In a hand clamp for wafers, a thumb lever rocks under the head of a post and presses down on a ridge. Design the lever. The datum is the pivot, in the plane of the lever's top; x runs towards the thumb.

- Post: 9 mm ball centred on the pivot, 6 mm shank below. The lever tilts 5° one way from square and 2.2° the other.
- Ridge: 12 wide, 3 thick, at x 9, bearing at z −3.
- Thumb: up to 22 N at x 56.
- Thumb pad: slides 3.5 mm forward on the top. Its 3 mm thick hook spans x 46.5 to 61.1 when latched, must drop in from above, and has a nose that runs under the lever's wall, top at z −3.3. The hook's front, at x 51.5, needs a forward stop.
- Handle: 23 wide; latched, it lies 8.3 below the datum at x 71 and should stop a harder press.
- Wafers at 120 °C, wash water, no metal or grease; 2,000 a year.

The ridge and the hook's nose both work under a 3 mm top wall, which suggests a channel: 23 mm wide, 7.5 mm deep, with 2.5 mm sides. The thumb bends it most at the ridge, 22 × 47 = 1,034 N mm, or about 16 MPa. PEEK allows 57 and bears the heat and washing.

It is injection moulded, and everything opens along the pull. The ball sits on a 60° cone in a 12 mm hub, touching on a 7.8 mm circle. Below it the neck is 6.9 mm wide and flares, so the shank stays free at both tilts.

The slot is 15.2 x 3.3 mm. The hook drops through with the pad held slightly too far back; once the pad moves forward, its nose is caught under the wall. The slot's front edge at x 48 stops the pad after 3.5 mm. The lever ends at x 71, where 0.8 mm remains above the handle, so a hard press ends there.

The part in CadQuery (millimetres):

```python
"""Lever."""

import math
import cadquery as cq

DRAFT = 1
WALL = 3
PLAY = 0.3
EDGE_R = 2
SOFT_R = 1.5
FINE_R = 0.4
FLOOR_R = 0.6  # inside the corings
WIDTH = 23
POST_X, PIVOT_Z = 32, 31.5
POST_HEAD_D = 9
LEVER_NOSE, LEVER_END, LEVER_T, LEVER_TILT = -7.5, 71, 7.5, 1.5
END_R = 10
STROKE, SLIDE = 6.5, 3.5  # degrees that the lever rises once the pad is pushed so far forward
LEVER_WALL, HUB_D = 2.5, 12
SEAT_D, NECK_D, SEAT_SLOPE = POST_HEAD_D + PLAY, 6.9, math.radians(60)  # the ball bears on a cone's face
SEAT_Z, NECK_Z = (d / 2 * math.tan(SEAT_SLOPE) - POST_HEAD_D / 2 / math.cos(SEAT_SLOPE) for d in (SEAT_D, NECK_D))
HOOK_X = 51.5
HOOK_T = 3
CATCH_X = 89
CATCH_Z = 17.9
NOSE_L = SLIDE + 1.5
TOE_L = 2
RAISED_TILT = math.radians(LEVER_TILT - STROKE)
RAISED_X = (CATCH_X - POST_X) * math.cos(RAISED_TILT) - (CATCH_Z - PIVOT_Z) * math.sin(RAISED_TILT)
NOSE_TIP, TOE_TIP = HOOK_X - NOSE_L, RAISED_X + SLIDE + TOE_L
WAY_L, WAY_W = TOE_TIP - NOSE_TIP + 2 * PLAY, HOOK_T + PLAY  # the hook's slot in the lever
WAY_X = HOOK_X - SLIDE + WAY_L / 2


def bar_plan(front, inset=0):
    """The outline of lever and pad: a square nose and a round end."""
    x0, x1, y = front + inset, LEVER_END - inset, WIDTH / 2 - inset
    return (
        cq.Sketch()
        .polygon([(x0, -y), (x1, -y), (x1, y), (x0, y), (x0, -y)])
        .vertices("<X").fillet(EDGE_R)
        .reset()
        .vertices(">X").fillet(END_R - inset)
        .reset()
    )


below = cq.Workplane("XY", origin=(0, 0, -LEVER_T))
lever = below.placeSketch(bar_plan(LEVER_NOSE)).extrude(LEVER_T, taper=DRAFT)
lever = lever.faces(">Z").edges().fillet(SOFT_R)
lever = lever.faces("<Z").edges().fillet(FINE_R)

# Cored from below, round the pivot's hub
core_h = LEVER_T - WALL
hub = cq.Solid.makeCone(
    HUB_D / 2, HUB_D / 2 + core_h * math.tan(math.radians(DRAFT)), core_h, cq.Vector(0, 0, -LEVER_T)
)
core = (
    below.placeSketch(bar_plan(LEVER_NOSE, LEVER_WALL))
    .extrude(core_h, taper=DRAFT)
    .cut(cq.Workplane(obj=hub))
)
lever = lever.cut(core)
lever = (
    lever.faces(cq.selectors.NearestToPointSelector((POST_X, 0, -WALL)))
    .edges()
    .fillet(FLOOR_R)
)

# Conical seat, with a neck that flares for the lever's swing
seat = (
    cq.Workplane("XZ")
    .polyline([
        (0, 0), (0, -LEVER_T), (NECK_D / 2 + 2 * PLAY, -LEVER_T), (NECK_D / 2, NECK_Z),
        (SEAT_D / 2, SEAT_Z), (SEAT_D / 2, 0),
    ])
    .close()
    .revolve(360, (0, 0, 0), (0, 1, 0))
)
lever = lever.cut(seat)

# The hook's slot
flare = 2 * WALL * math.tan(math.radians(DRAFT / 2))
way = (
    cq.Workplane("XY", origin=(WAY_X, 0, -WALL))
    .rect(WAY_L, WAY_W)
    .workplane(offset=WALL)
    .rect(WAY_L + flare, WAY_W + flare)
    .loft(ruled=True)
)
lever = lever.cut(way)

result = lever
```
